- Job: keeps a carriage from lifting off its rail on the side away from the drive line, and takes the blow at both ends of travel.
- Datum: rail centreline and carriage centre; x outward.
- Screws: two M4 at x = 30, 17.5 mm either side of centre, which must locate it. The layers above are 50 mm long and end at x = 35.
- Rail edge at x = 20. The beam's web has its face at x = 6.
- Idler end: a fixed horn, x = 6 to 12, with its face 10 mm short of the beam's end. The carriage's end must come level with the beam's end. The horn covers 5.3 mm of this piece's height.
- Motor end: a flat motor body across x = 8 to 27.
- Loads: 150 N by hand into either end; up to 24 N downward from the rail.
- Yearly need: 20. Dry rooms.

Here only the web limits the inward reach, so the strip runs from x = 8 to 35 and keeps 2 mm clear. That makes it 27 x 50 mm, with 12 mm under the rail. It is 6 mm plywood, laser-cut, with two screw holes drilled to 4.1 mm so that the screws locate it.

The idler-end corner has a notch, 6 mm wide and 10 deep. The horn enters it, so the carriage runs on until its end is level with the beam's. A square corner would stop it 10 mm earlier and lose that much stroke. Beside the notch, 6 mm still lies under the rail.

The notch's floor meets the horn over 4 x 5.3 mm, so 150 N presses with 7 MPa, which plywood takes on edge. At the motor end the straight edge lands on the motor's body over a wider face.

CAD program (build123d, mm):

```python
"""Rear keeper. The origin lies midway between its screws, with +X outward; the notch at its idler end, toward -Y, takes the fixed horn."""

from build123d import *

PLY = 6
WEB_PLY = 12
M4_CLOSE = 4.1
PLATE_BACK = WEB_PLY / 2
STOP_HORN = 10
CARRIAGE_WIDTH = 70
CARRIAGE_LENGTH = 50
SCREWS_ACROSS = 60
SCREWS_ALONG = 35
KEEPER_CLEAR = 2  # from the web
REAR_KEEPER_WIDTH = CARRIAGE_WIDTH / 2 - PLATE_BACK - KEEPER_CLEAR
SCREW_INSET = (CARRIAGE_WIDTH - SCREWS_ACROSS) / 2


def carriage_strip(width, hole):
    """A layer under the carriage's side, with its origin midway between its two screws."""
    with BuildPart(mode=Mode.PRIVATE) as strip:
        with BuildSketch():
            with Locations((SCREW_INSET, 0)):
                Rectangle(width, CARRIAGE_LENGTH, align=(Align.MAX, Align.CENTER))
            with GridLocations(0, SCREWS_ALONG, 1, 2):
                Circle(hole / 2, mode=Mode.SUBTRACT)
        extrude(amount=PLY)
    return strip.part


with BuildPart() as keeper:
    add(carriage_strip(REAR_KEEPER_WIDTH, M4_CLOSE))
    with BuildSketch():
        with Locations((SCREW_INSET - REAR_KEEPER_WIDTH, -CARRIAGE_LENGTH / 2)):
            Rectangle(PLY, STOP_HORN, align=(Align.MIN, Align.MIN))
    extrude(amount=PLY, mode=Mode.SUBTRACT)

result = keeper.part
```
